At the foot of a telescopic ceiling column, a ring has to close the gap between the fixed tube, 155 mm outside, and the 130 mm tube that slides out of it and may run 0.8 mm off centre. The fixed tube's end has three M4 threads on a 146 mm circle; midway between them, three guide rollers on the sliding tube reach out to a radius of 71.4 mm and must be caught at full stretch, with 100 N in all before the lift backs off. A cover with a 161 mm hole is later passed up over the ring; the column works indoors above patients, and we build 600 a year.

The sliding tube is painted, and a hard knock could still push it against the ring, so I choose acetal, which slides dry and does not scratch. It is a flat ring, cut from 6 mm sheet and drilled.

- **Bore 132 mm:** 1 mm clear all round, more than the 0.8 mm of wander. It still lies 5.4 mm under the rollers.
- **Outside 158 mm:** it hides the fixed tube's edge by 1.5 mm and passes the 161 mm hole.
- **Thickness 6 mm:** the M4 heads sink flush. A roller midway between screws 126 mm apart brings 33 N, about 1.05 N m if taken as a straight beam; on a 13 x 6 mm section that is 13 MPa, low for acetal.

The countersinks leave 1.5 mm of material at the outer edge. The screws pull along the column, but their 90-degree heads also wedge the ring outward, so they are tightened to 0.5 N m and no more. That is about 0.6 kN a screw, which spreads its hole with 0.2 kN; the 14 mm² of wall on the two sides of the cone take this at 14 MPa, so the edge is enough.

CAD program (CadQuery, mm):

```python
"""Large wiper."""

import cadquery as cq

CLEARANCE = {2.9: 3.4, 3: 3.4, 4: 4.5, 4.2: 4.5, 5: 5.5, 6: 6.6, 8: 9, 10: 11, 12: 13.5}
SECTION_R, SECTION_STEP, WIPER_T = 77.5, 12.5, 6
WIPER_GAP = 1
RADIUS = [SECTION_R - k * SECTION_STEP for k in range(4)]


def wiper(k):
    d = 4
    return (
        cq.Workplane("XY")
        .circle(RADIUS[k] + 1.5)
        .circle(RADIUS[k + 1] + WIPER_GAP)
        .extrude(-WIPER_T)
        .faces("<Z")
        .workplane(origin=(0, 0, -WIPER_T))
        .polarArray(RADIUS[k] - 4.5, 0, 360, 3)
        .cskHole(CLEARANCE[d], 2 * 1.12 * d, 90)
    )


result = wiper(0)
```
